- Fixed axle for both jaws of a haptic gripper; the inner rings in the stack on it may have no end play. Datum: top of the bearing stack, heights along the axis.
- Below the datum lies a stack 22 mm high with 4 mm bores: bearing rings, spacers and, from 8.5 to 12.5 mm down, the fixed eye. It must be clamped together endways.
- A cap with a 4 mm bore, 4 mm deep, closes the stack from below. An M2.5 screw through it pulls on the shaft.
- Above: a fixed bracket with a 5.5 mm bore from 1.2 to 6 mm up, then a bearing of 3 mm bore from 6.3 to 9.3 mm up, which must stay free to slide along the axle.
- Loads, one pair at a time: ±107 N sideways at 2 and 14.5 mm below the datum; ±53 N at 7.8 mm above and 20 mm below.
- Parts slide on by hand. Ten a year, dry rooms.

Clamping the stack is what removes end play, so the axle is made as a bolt. Its 5.5 mm head bears on the top ring, and the 4 mm shank runs 25.5 mm down: 22 mm of stack and 3.5 mm into the cap, 0.5 mm short of the bottom of its bore. The end has an M2.5 thread 4 mm deep.

The head is also the journal for the bracket. It is 5.8 mm long, ending just below the bracket's top, and a 3 mm journal above it reaches the last bearing's upper face.

Of the knock loads, the worst for the shank is the 53 N at the top bearing, 16.3 mm above the eye: 53 x 16.3 / 6.28 = 138 MPa in bending, even without the bracket's help. Hardened stainless 420 has ample strength and is not scored when rings are slid on. It is turned, hardened, and all three diameters are ground in one holding, 0.01 mm under their bores, so that both jaws' bearings share one axis.

A grinding wheel cannot leave a sharp corner under the head, and the top ring's chamfer may be as small as 0.1 mm: on a larger radius the ring would not seat on the head. So the shank has a relief 0.5 mm wide and 0.1 mm deep just under the head, where the wheel runs out; bending there is at most 53 x 8.3 / 5.34 = 82 MPa.

CAD program (build123d, mm):

```python
"""Pivot shaft. The datum, the top of the bearing stack, is at z = 11 (BEARING_TOP); z points up."""

from build123d import *

M2, M25, M26, M3 = 2, 2.5, 2.6, 3
PITCH = {M2: 0.4, M25: 0.45, M26: 0.45, M3: 0.5}
EDGE = 0.3
SLIP = 0.01
SHAFT_D, SHAFT_HEAD, JOURNAL_D, SHAFT_NECK, SHAFT_END = 4, 5.5, 3, 16.8, -14.5
SHAFT_TAP, SHAFT_DRILL = 4, 5.5
SHAFT_RELIEF_W, SHAFT_RELIEF_DEPTH = 0.5, 0.1  # under the head, where the grinding wheel runs out, so that the top ring seats
BEARING_TOP = 11
ARM_BEARING = (JOURNAL_D, 7, 3)  # bore, outside and width of the last bearing, a 683ZZ; it is free along its journal
ARM_UNDER = 17.3
SHAFT_TOP = ARM_UNDER + ARM_BEARING[2]
UP = (Align.CENTER, Align.CENTER, Align.MIN)


def near(shapes, *points):
    """Of these vertices or edges, the one nearest to each point."""
    return [shapes.sort_by_distance(Vector(*p))[0] for p in points]


with BuildPart() as shaft:
    for d, z0, z1 in ((SHAFT_D, SHAFT_END, BEARING_TOP - SHAFT_RELIEF_W), (SHAFT_D - 2 * SHAFT_RELIEF_DEPTH, BEARING_TOP - SHAFT_RELIEF_W, BEARING_TOP),
                      (SHAFT_HEAD, BEARING_TOP, SHAFT_NECK), (JOURNAL_D, SHAFT_NECK, SHAFT_TOP)):
        with Locations((0, 0, z0)):
            Cylinder((d - SLIP) / 2, z1 - z0, align=UP)
    rims = shaft.edges().filter_by(GeomType.CIRCLE)
    chamfer(near(rims, *[(SHAFT_HEAD, 0, z) for z in (SHAFT_END, SHAFT_NECK, SHAFT_TOP)]), EDGE)
    with Locations(Location((0, 0, SHAFT_END), (180, 0, 0))):
        Hole(M25 / 2, SHAFT_TAP)
        Hole((M25 - PITCH[M25]) / 2, SHAFT_DRILL)

result = shaft.part
```
